At each end of a servo motor's rotor something must stop the magnets from creeping out and give metal to remove for balance. The rotor core is Ø73 and carries ten magnets a row, up to Ø80; both core and this piece are pressed on a knurled shaft seat of Ø32.06. It turns at up to 3,000 rpm inside a resin bore of Ø81.5, at about 100 °C. It must not carry the magnets' flux from pole to pole. With two in each motor, 40,000 are made a year.

Flux rules out plain steel, and balancing wants a dense metal that drills cleanly. Free-cutting brass C360 does both, and hollow bar turns into rings with little waste.

At Ø76 the ring stands 1.5 mm above the core, enough to catch the magnets' ends, and still has 2.75 mm to the resin bore. It is 4 mm thick. A Ø5 hole at a radius of 34 mm, 3 mm deep to the tip of a 118° drill, leaves 1 mm under the tip and removes 0.33 g, or 11 g·mm, so a few holes correct a rotor of this size.

The bore is Ø32, a press of 0.06 mm on the knurl, with 0.5 mm chamfers on both sides so that the ring starts straight whichever way round it is picked up. The outer edges are broken by 0.3 mm.

The part in CadQuery (millimetres):

```python
"""Balance ring."""

import cadquery as cq

LEAD_IN = 0.5
CORE_BORE = 32
RING_D, RING_T, RING_EDGE = 76, 4, 0.3  # they stand above the core, and stop the magnets

ring = (
    cq.Workplane("XY")
    .circle(RING_D / 2)
    .circle(CORE_BORE / 2)
    .extrude(RING_T)
    .edges(cq.selectors.RadiusNthSelector(0))
    .chamfer(LEAD_IN)
    .edges(cq.selectors.RadiusNthSelector(-1))
    .chamfer(RING_EDGE)
)

result = ring
```
